Each vehicle carries two equal weights behind its nose bulkhead to balance it fore and aft. I want 650 to 750 g apiece, placed as low as possible because low weight also keeps the vehicle upright. We need 80 a year.

Take the hull's axis as datum. The space is a round bore of 177.8 mm diameter. Cables and sensor stems use everything above a line 15 mm below the axis. Two M4 rods stand out of the bulkhead, 25.5 mm to each side and 78.6 mm below the axis. They are 42 mm long, and both weights, about 10 mm of thin shims and a 5 mm locknut must fit on them.

The bay is dry but can be damp after opening. The weights may have to come off when a customer's sensor is added.

The rods leave about 27 mm for two weights, so each may be some 13 mm thick. Steel plate of 12.7 mm fits and is cheap to cut by laser.

The outline is the lower segment of a disc of 88 mm radius, cut off 30 mm below the axis. It clears the bore by 0.9 mm and stays well under the cables. Its area is about 6,990 mm², so the mass is 6,990 x 12.7 x 0.00785 = 697 g, or about 690 g with the holes out. Its centre lies 54 mm below the axis; a full disc would have put it on the axis.

Two 4.5 mm holes slide over the M4 rods and leave about 3 mm of steel to the edge. They are drilled in a jig after cutting. Tumbling breaks the edges, and zinc plating deals with the damp.

The part in build123d (millimetres):

```python
"""Trim weight."""

import math
from build123d import *

FACE_HOLE_R = 82.6
TRIM_ANGLES = (252, 288)
TRIM_R = 88
TRIM_CHORD = 30
TRIM_T = 12.7


def sin(a):
    return math.sin(math.radians(a))


def cos(a):
    return math.cos(math.radians(a))


def tan(a):
    return math.tan(math.radians(a))


def polar(x, angle, r):
    return (x, r * cos(angle), r * sin(angle))


def hole(at, along, d, depth, **more):
    return {"at": list(at), "along": list(along), "d": d, "depth": depth, **more}


def drill(holes):
    """Cuts drilled, tapped, reamed and countersunk holes, with the drill's point."""
    bits = []
    for h in holes:
        r, depth = h.get("ream", h["d"]) / 2, h["depth"]
        mouth = [(h["countersink"] / 2, 0), (r, h["countersink"] / 2 - r)] if "countersink" in h else [(h.get("tap", 2 * r) / 2, 0)]
        thread = [(h["tap"] / 2, h["tap_depth"]), (r, h["tap_depth"])] if "tap" in h else []
        outline = [(0, -0.4), (mouth[0][0], -0.4), *mouth, *thread, (r, depth), (0, depth if h.get("flat") else depth + r / tan(59))]
        bit = Solid.revolve(Face(Wire.make_polygon([(u, 0, w) for u, w in outline])), 360, Axis.Z)
        bits.append(bit.moved(Plane(h["at"], z_dir=h["along"]).location))
    add(bits, mode=Mode.SUBTRACT)


TRIM_RODS = [polar(0, a, FACE_HOLE_R)[1:] for a in TRIM_ANGLES]


def trim_holes(t):
    return [hole((x, y, t), (0, 0, -1), 4.5, t + 1) for x, y in TRIM_RODS]


def trim_outline():
    with BuildSketch() as sketch:
        Circle(TRIM_R)
        split(bisect_by=Plane.XZ.offset(TRIM_CHORD))
    return sketch.sketch


t = TRIM_T

with BuildPart() as part:
    extrude(trim_outline(), t)
    drill(trim_holes(t))

result = part.part
```
